A patrol robot's computers, fuses and fans sit on one tray between two upright ribs, whose inner faces are at x = ±132 mm. With y forward and z up from the tray's top, M5 screws come through each rib at y = −350, −60 and 270, z = −19. Eight units need four M4 threads each, given as spacing at centre: 72 × 24 at (0, −410), 62 × 44 at (82, −352), 142 × 44 at (−42, −352), 212 × 124 at (0, −110), 212 × 104 at (0, 120), 192 × 54 at (0, 222), 152 × 24 at (−35, 290), 42 × 24 at (85, 290). Two 80 mm fans at (±45, 10), holes 71.5 apart, draw air from below. A circuit board stands on six posts round (0, −255): (±104, ±54) and (0, ±40). A filter slide hangs from M4 screws at (±70, −415). The load is 5.5 kg, tripled by bumps. Fifty a year.

Everything is screwed down from above, and nobody can hold nuts underneath once the tray is in. So its thickness follows from the threads: 4 mm of 5052 gives nearly six turns of M4. Strength asks far less, since 160 N spread over a 264 mm span bends the sheet to about 3 MPa.

The tray is one laser-cut blank, 750 mm long, with both sides bent down into 30 mm lips. The lips stiffen it and carry six pressed-in M5 nuts, so it is screwed fast from outside the ribs. The units can be mounted and tested on the bench first.

Each fan has a 76 mm opening inside its 80 mm frame. The board's posts are pressed into 4.2 mm holes, and the filter slide's screws pass through 4.5 mm ones.

CAD program (build123d, mm):

```python
"""Electronics tray. x and y are the brief's, but z runs up from the floor: the tray's top lies at z = 480."""

from build123d import *

SIDES = (1, -1)  # right, left
UP = (0, 0, 1)
AHEAD = (0, 1, 0)
BACK = (0, -1, 0)
RIGHT = (1, 0, 0)
LEFT = (-1, 0, 0)
CLEAR = {3: 3.4, 4: 4.5, 5: 5.5, 6: 6.6, 8: 9, 10: 11}  # clearance holes
CLINCH_HOLE = 6.4  # M5 self-clinching nut
WALL = 3
RECESS_BACK = -235
RIB_IN = 132
RIB_T = 5
RIB_OUT = RIB_IN + RIB_T
TRAY_T, TRAY_LIP, TRAY_SCREW = 4, 30, 19  # shelves between the ribs: sheet, lip, screw below the top
TRAY_Y, TRAY_Z = (-430, 320), 480
SHELF_Y, SHELF_Z = (220, 300), 790
TOP_Y, TOP_Z = (15, 145), 1121
BULKHEAD_Y, BULKHEAD_Z = 10, (560, 770)
STOP_WALL_Y, STOP_WALL_Z = RECESS_BACK + WALL, (752, 880)
SERVICE_Y = -180
SERVICE_Z = (975, 1090)
FAN_H = 25
FAN_PITCH = 71.5
FAN_X = 45
FAN_Y = 10
FAN_HOLE = 76
FILTER_HOLES = [(s * 70, TRAY_Y[0] + 15) for s in SIDES]
RADAR_AT = (215, 455)
SAFETY_Y = -255
STANDOFF = 8
UNIT_FLANGE = 3
RADAR_FLANGE = 4
UNIT_EAR = 12
UNITS = {  # length, width, height, sockets, posts
    "Motor driver": (130, 100, 34, 6, 2), "Converter 24 V": (136, 100, 38, 2, 0), "Converter 12 V": (136, 100, 38, 3, 0), "Brake resistor": (130, 60, 20, 1, 0),
    "Contactor": (60, 60, 52, 1, 2), "Precharge relay": (60, 50, 26, 3, 0), "Breaker": (50, 60, 50, 0, 2), "Fuse block": (130, 60, 30, 3, 5), "Branch fuses": (140, 40, 24, 7, 0),
    "Navigation computer": (200, 140, 62, 9, 0), "Inertial unit": (30, 40, 14, 1, 0), "Image computer": (200, 120, 58, 10, 0), "Router": (180, 70, 36, 9, 0),
    "Gas sensor": (50, 40, 24, 1, 0), "Charge diode": (60, 60, 26, 3, 0), "Safety controller": (180, 100, 45, 18, 0), "Sensor hub": (120, 60, 24, 12, 0), "Release base": (60, 40, 36, 1, 0),
    "Tilt sensor": (50, 40, 24, 1, 0), "Side radar": (70, 40, 25, 0, 0),
}


def place(origin, z_dir=UP, x_dir=None):
    return Location(Plane(origin, x_dir=x_dir, z_dir=z_dir))


def grid(dx, dy, x=0, y=0):
    return [(x + i * dx / 2, y + j * dy / 2) for j in SIDES for i in SIDES]


def rod(d, z0, z1, x=0, y=0):
    return Solid.make_cylinder(d / 2, z1 - z0, Plane((x, y, z0)))


def drills(places, d, reach=12):
    """Holes of one size along the z axes of some places."""
    return [rod(d, -reach, reach).moved(p) for p in places]


def strip(points, thick, radius=None, plane=Plane.XZ):
    """Side view of a bent strip. The points run along one face and the metal lies to their left; radius is inside the bends."""
    radius, points = radius or thick, [Vector(p) for p in points]
    lefts = [Vector(UP).cross(b - a).normalized() for a, b in zip(points, points[1:])]
    other = [p + (m + n) * (thick / (1 + m.dot(n))) for p, m, n in zip(points, lefts[:1] + lefts, lefts + lefts[-1:])]
    face = Face(Wire.make_polygon(points + other[::-1]))
    for k in range(1, len(points) - 1):
        inner, outer = (other[k], points[k]) if lefts[k - 1].cross(lefts[k]).Z > 0 else (points[k], other[k])
        for corner, r in ((inner, radius), (outer, radius + thick)):
            face = face.fillet_2d(r, [face.vertices().sort_by_distance(corner)[0]])
    return face.moved(plane.location)


def on_rib(side, y, z, out=0):
    """On a rib's outer face: z outward, y up."""
    return place((side * (RIB_OUT + out), y, z), (side, 0, 0), (0, side, 0))


def in_rib(side, y, z, inward=0):
    return place((side * (RIB_IN - inward), y, z), (-side, 0, 0), (0, side, 0))


def spots(where, points, z=0, flip=False):
    """Places at points of a frame's xy plane; flipped, their z looks the other way."""
    return [where * Location((x, y, z), (180 * flip, 0, 0)) for x, y in points]


def flat(places):
    return [(p.position.X, p.position.Y) for p in places]


def unit_flange(name):
    """A radar's moulded flange is thicker, so its screws end inside the rib, short of the tray's lip."""
    return RADAR_FLANGE if name == "Side radar" else UNIT_FLANGE


def unit_holes(name):
    length, width = UNITS[name][:2]
    return grid(length + UNIT_EAR, width - 16)


FANS = [Location((s * FAN_X, FAN_Y, TRAY_Z)) for s in SIDES]
FAN_SCREWS = [p for fan in FANS for p in spots(fan, grid(FAN_PITCH, FAN_PITCH), FAN_H)]
RIB_UNITS = [("Motor driver", on_rib(s, -270, 370)) for s in SIDES] + [
    ("Contactor", on_rib(1, -110, 370)), ("Contactor", on_rib(1, 0, 370)), ("Precharge relay", on_rib(1, 95, 370)), ("Brake resistor", on_rib(1, 225, 370)),
    ("Converter 24 V", on_rib(-1, -60, 370)), ("Converter 12 V", on_rib(-1, 130, 370)), ("Charge diode", on_rib(-1, 262, 370)),
    *(("Side radar", on_rib(s, *RADAR_AT)) for s in SIDES),
]
TRAY_UNITS = [(name, Location((x, y, TRAY_Z), 180 * (name == "Breaker"))) for name, x, y in (
    ("Release base", 0, -410), ("Breaker", 82, -352), ("Fuse block", -42, -352), ("Navigation computer", 0, -110), ("Image computer", 0, 120), ("Router", 0, 222),
    ("Branch fuses", -35, 290), ("Inertial unit", 85, 290))]
BULKHEAD_UNITS = [  # the gas sensor stands in the outside air that the fans blow up
    ("Safety controller", place((0, BULKHEAD_Y, 718), BACK, RIGHT)), ("Gas sensor", place((FAN_X, BULKHEAD_Y, 585), BACK, RIGHT)), ("Sensor hub", place((0, BULKHEAD_Y + TRAY_T, 635), AHEAD, LEFT)),
    ("Tilt sensor", place((-95, BULKHEAD_Y, 625), BACK, UP))]
RIB_SCREWS, TRAY_SCREWS, BULKHEAD_SCREWS = ([screw for name, p in listed for screw in spots(p, unit_holes(name), unit_flange(name))] for listed in (RIB_UNITS, TRAY_UNITS, BULKHEAD_UNITS))
SAFETY, SAFETY_HOLES = Location((0, SAFETY_Y, TRAY_Z + STANDOFF)), grid(208, 108) + [(0, 40), (0, -40)]
SHELF_SCREWS = {  # from outside, through the ribs, into clinch nuts
    "tray": [(y, TRAY_Z - TRAY_SCREW) for y in (-350, -60, 270)],
    "camera": [(y, SHELF_Z - TRAY_SCREW) for y in (SHELF_Y[0] + 15, SHELF_Y[1] - 15)],
    "top": [(y, TOP_Z - TRAY_SCREW) for y in (TOP_Y[0] + 20, TOP_Y[1] - 20)],
    "service": [(SERVICE_Y + TRAY_SCREW, z) for z in (SERVICE_Z[0] + 20, SERVICE_Z[1] - 25)],
    "bulkhead": [(BULKHEAD_Y + TRAY_SCREW, z) for z in (BULKHEAD_Z[0] + 25, BULKHEAD_Z[1] - 25)],
    "stop": [(STOP_WALL_Y + TRAY_SCREW, STOP_WALL_Z[0] + z) for z in (15, 47)],
}


def shelf(name, span, top):
    """A shelf between the ribs, its lips turned down and pierced for clinch nuts."""
    with BuildPart() as part:
        extrude(strip([(RIB_IN, top - TRAY_LIP), (RIB_IN, top), (-RIB_IN, top), (-RIB_IN, top - TRAY_LIP)], TRAY_T, plane=Plane.XZ.offset(-span[0])), span[1] - span[0], dir=AHEAD)
        add(drills([in_rib(s, y, z) for s in SIDES for y, z in SHELF_SCREWS[name]], CLINCH_HOLE, 5), mode=Mode.SUBTRACT)
    return part.part


with BuildPart() as part:
    add(shelf("tray", TRAY_Y, TRAY_Z))
    with BuildSketch(Plane.XY.offset(TRAY_Z)):
        for d, points in {4: flat(TRAY_SCREWS + FAN_SCREWS), 4.2: flat(spots(SAFETY, SAFETY_HOLES)), CLEAR[4]: FILTER_HOLES, FAN_HOLE: flat(FANS)}.items():
            with Locations(points):
                Circle(d / 2)
    extrude(amount=-TRAY_T, mode=Mode.SUBTRACT)

result = part.part
```
